A furnace's control panel stands on two supports, one near each end. For service, the panel must come out to the front with its supports still on it, after the rail above it is taken off and screws under the base are undone. Nobody can reach a nut inside.

Datum: the centre of a 4.5 mm hole in the base, on the floor's upper face. The base is 1.5 mm thick, and the screw is M4 x 8.

The panel leans back 12°. Two of its bosses rest on the support and take 3.5 mm screws from behind. Their seats' centres lie 21.4 mm forward and 18.7 mm up, and 4.8 mm forward and 97 mm up.

A casing wall stands 7.5 mm to the outer side, and its foot begins 18 mm behind the datum. The panel joins both supports, so neither can turn on its screw.

The hardest push is 8 N on the dial, square to the panel, and its line meets the support about 50 mm above the floor; assume that one support takes it all. The bay is cool and dry. Make one shape for both ends: 3,000 a year.

With no access to a nut, the thread must be in the support itself. That sets the thickness: 3 mm of stainless 304 gives an M4 thread about four turns, where thin sheet would give one or two.

The part is a strip with a single bend, cut by laser. The upright leans back 12° like the panel, so the bosses sit flat on it, and it makes 78° with the foot. The inner radius is 4 mm. Two 4 mm holes, 80 mm apart, pass the panel's screws.

The strip is 14 mm wide and leaves 0.5 mm to the casing wall. The foot ends 14 mm behind its screw, 4 mm before the wall's foot. One screw is enough, because the panel keeps both brackets from turning.

Beside a hole the section is 10 x 3 mm. Even with the full lever, the dial's push gives at most 8 x 50 / 15 mm³ = 27 MPa. The holes lie on the strip's middle line, so the same bracket fits left and right.

The model, in CadQuery:

```python
"""Fascia bracket. Two carry the controller. With their screws under the base and the rail off, it comes out to the front.

The brief's datum lies at (0, 48, 27.5) here; y points to the rear, z up.
"""

from math import cos, radians, sin
import cadquery as cq

FOOT_H = 25
SHEET, PLATE = 1, 1.5  # outer skins; base and casing walls
BASE_Z = FOOT_H + SHEET
BAY_Z = BASE_Z + PLATE
TILT = radians(12)
PANEL = cq.Plane(origin=(0, 3, 41), xDir=(1, 0, 0), normal=(0, -cos(TILT), sin(TILT)))
FASCIA_SEAT = -22
BRACKET_HOLES = (10, 90)
BRACKET_W, BRACKET_T, BRACKET_END, BRACKET_SCREW_Y = 14, 3, 62, 48
BEND_R = 4  # inner radius

top = PANEL.toWorldCoords((0, BRACKET_HOLES[1] + 6, FASCIA_SEAT))
heel = top - PANEL.yDir * ((top.z - BAY_Z) / PANEL.yDir.z)
inner_top = top - PANEL.zDir * BRACKET_T
inner_heel = heel + cq.Vector(0, BRACKET_T * cos(TILT) / (1 - sin(TILT)), BRACKET_T)

bracket = (
    cq.Workplane("YZ")
    .polyline([
        (top.y, top.z),
        (heel.y, heel.z),
        (BRACKET_END, BAY_Z),
        (BRACKET_END, BAY_Z + BRACKET_T),
        (inner_heel.y, inner_heel.z),
        (inner_top.y, inner_top.z),
    ])
    .close()
    .extrude(BRACKET_W / 2, both=True)
    .edges(cq.selectors.NearestToPointSelector(heel.toTuple()))
    .fillet(BEND_R + BRACKET_T)
    .edges(cq.selectors.NearestToPointSelector(inner_heel.toTuple()))
    .fillet(BEND_R)
)

# Fascia screws, then the base screw
bracket = (
    bracket
    .copyWorkplane(cq.Workplane(PANEL).workplane(offset=FASCIA_SEAT))
    .pushPoints([(0, y) for y in BRACKET_HOLES])
    .hole(4)
    .copyWorkplane(cq.Workplane("XY").workplane(offset=BAY_Z + BRACKET_T))
    .pushPoints([(0, BRACKET_SCREW_Y)])
    .hole(4)
)

result = bracket
```
